A small video transmitter board rides above a larger control board, and this part alone holds it there. Datum: centre of the control board's top face, mm.

- Below are two chips, both turned 45°: one 7 x 7 x 0.6 high at (2.7, 1.6), one 9.7 x 4.4 x 1.0 high at (-4.2, 9.9). The part holds on to both.
- The transmitter board, 14 x 15.5, is centred at (0, 4.8) with its underside at 4.6.
- Two sockets with their solder tails hang under it and must stay free: x -6.4 to -1.4, y -1.5 to 5.6; and x 0.5 to 5.5, y -2.4 to 2.6.
- The transmitter with its aerial weighs 2.5 g and sees 7 g in flight, about 0.2 N, plus crash shocks.
- The chips run hot, to an estimated 85 °C.
- It must go on without screws or curing time.
- 20,000 a year.

Two chips of different height and a load of 0.2 N suit double-sided foam tape: it sticks at once, and it takes up the difference. The pad is 4 mm thick, which fills the space over the lower chip. The higher one sinks 0.4 mm into it. The tape must be a grade for hot electronics.

The outline is an L. It fills the rear of the transmitter board, 14 mm wide, and steps forward on one side to reach the lower chip. Its edges stay about 1 mm clear of both sockets and their solder tails, so a slightly crooked pad still fits.

A steel-rule die cuts it from strip. The corners are rounded by 1 mm.

CAD program (CadQuery, mm):

```python
"""Foam pad. x and y are the brief's; z = 0 is the pad's underside, 0.6 mm above the control board's top face."""

import cadquery as cq

FOAM_T, FOAM_R, FOAM = 4, 1, [(-0.4, 3.6), (7, 3.6), (7, 12.5), (-7, 12.5), (-7, 6.6), (-0.4, 6.6)]  # notched for the sockets


def make_foam_pad():
    return cq.Workplane("XY").polyline(FOAM).close().extrude(FOAM_T).edges("|Z").fillet(FOAM_R)


result = make_foam_pad()
```
